Water must not creep between a fan motor and the wiring box on its back. We want a seal for that gap.

The box's floor is held 3.5 mm off the motor by two round feet, 9 mm across. Take the midpoint between them as datum; the feet are at ±31 mm on one straight line. On the same line the floor has two 11 mm openings: one at 0, passed by a 9 mm earth stud, the other at +15.5, passed by a 10 mm grommet with the motor's leads. Screws run through the feet. Both surfaces are flat for at least 18 mm on either side of the line; along it, the box's floor is flat to ±38 mm and then rounds upward.

The motor's shell can reach 90 °C, and splashes come from any side. It should stay on the box while that is being fitted.

Everything that passes the floor stands in one row, so a single pad can seal all four places. It is a slot shape, 84 × 22 mm, with holes of 9, 9, 10 and 9 mm that fit closely round feet, stud and grommet. At least 6 mm of foam remains between neighbouring holes and out to the edge. Beyond the feet, though, the floor's rounded edge leaves only about 3 mm of it fully pressed.

The material is closed-cell EPDM foam, which doesn't soak up water and bears the warm shell. It is 5 mm thick and is pressed to 3.5, a squeeze of 30 %. The box's feet set that, not the fitter's hand.

An adhesive face holds it to the box during assembly. The plain outline and round holes are cut in one stroke of a steel-rule die.

The part in CadQuery (millimetres):

```python
"""Floor pad. The midpoint between the box's feet is at (0, ROW_Y), their line runs along x, and the motor's side is at z = 0."""

import cadquery as cq

FOOT_D = 9
ROW_Y = 7
SCREW_X = 31
LEADS_D = 10
EARTH_D = 9
BOX_SCREWS, EARTH_AT, LEADS_AT = ((-SCREW_X, ROW_Y), (SCREW_X, ROW_Y)), (0, ROW_Y), (SCREW_X / 2, ROW_Y)
PAD_T = 5
PAD_W = 22

pad = cq.Workplane("XY").center(0, ROW_Y).slot2D(2 * SCREW_X + PAD_W, PAD_W).extrude(PAD_T)

for places, d in ((BOX_SCREWS, FOOT_D), ([EARTH_AT], EARTH_D), ([LEADS_AT], LEADS_D)):
    pad = pad.cut(cq.Workplane("XY").pushPoints(places).circle(d / 2).extrude(PAD_T))

result = pad
```
